- Top of a small cart that accelerates at 7.5 m/s²; it joins four bearing blocks, a drive bar and a sensor bracket. Every gram costs drive force.
- Datum: middle of the underside; x along the travel, y back.
- Below, four blocks, 39 x 40 mm, centred on (±26, ±41). Each has M5 threads at ±13 in x and ±14 in y from its centre.
- Below, a drive bar 15 mm wide, centred on y = 13, held by one 4 mm screw at (0, 13). Its two shoulders, 2 mm high and 104.2 mm apart, push on the ends of this part.
- Above, a bracket whose upright face is flush with the front edge at y = -61, on two M4 bolts at (±17, -44).
- Load: 25 N from the drive bar in use, about 230 N in a crash.
- One a year.

Low mass decides the material. At 104 x 122 x 6 mm the plate has 76 cm³: about 50 g in plywood, against 205 g in aluminium. A router cuts the outline, with 2 mm corners, and the holes.

The length of 104 mm fits between the drive bar's shoulders with 0.2 mm of play, so a crash goes into the plate's end and not into the single screw: 230 N on 15 x 2 mm is about 8 MPa. The width covers both rows of blocks to their outer edges.

One M5 screw holds each block, in its outermost corner hole at (±39, ±55), which gives the widest stance. The bracket's bolts come from below and lie right over two of the blocks, so their holes are countersunk to keep the heads flush.

CAD program (OpenSCAD, mm):

```openscad
// Cart plate.

$fn = 96;

CLEAR_4 = 4.5;
CLEAR_5 = 5.5;
SINK_4 = 8.96;  // ISO 10642 head
RAIL_GAUGE = 82;
BLOCK_W = 40;
BLOCK_HOLES_Y = 28;
CART_L = 104;
CART_W = RAIL_GAUGE + BLOCK_W;
CART_T = 6;
CART_CORNER = 2;
CART_SCREW_X = 39;
CART_SCREWS = [for (j = [-1, 1], i = [-1, 1]) [i * CART_SCREW_X, j * (RAIL_GAUGE + BLOCK_HOLES_Y) / 2]];
BRACKET_BOLTS = [[-17, 17], [17, 17]];
BELT_PITCH = 2;
BELT_BACK = 0.38;
PULLEY_TEETH = 16;
PITCH_R = PULLEY_TEETH * BELT_PITCH / (2 * PI);
EXTENSION_W = 15;
EXTENSION_Y = PITCH_R + BELT_BACK + EXTENSION_W / 2;  // the belt's back lies on its front face
eps = 0.01;

module hole(d) {
    translate([0, 0, -eps])
        cylinder(h = CART_T + 2 * eps, d = d);
}

// A 90 degree countersink in the bottom face, with its through hole.
module countersunk_hole(d, sink) {
    hole(d);
    translate([0, 0, -eps])
        cylinder(h = sink / 2 + eps, r1 = sink / 2 + eps, r2 = 0);
}

module plate() {
    difference() {
        linear_extrude(CART_T)
            offset(r = CART_CORNER)
                square([CART_L - 2 * CART_CORNER, CART_W - 2 * CART_CORNER], center = true);
        for (p = CART_SCREWS)
            translate(p) hole(CLEAR_5);
        translate([0, EXTENSION_Y]) hole(CLEAR_4);
        for (p = BRACKET_BOLTS)
            translate([p[0], p[1] - CART_W / 2]) countersunk_hole(CLEAR_4, SINK_4);
    }
}

plate();
```
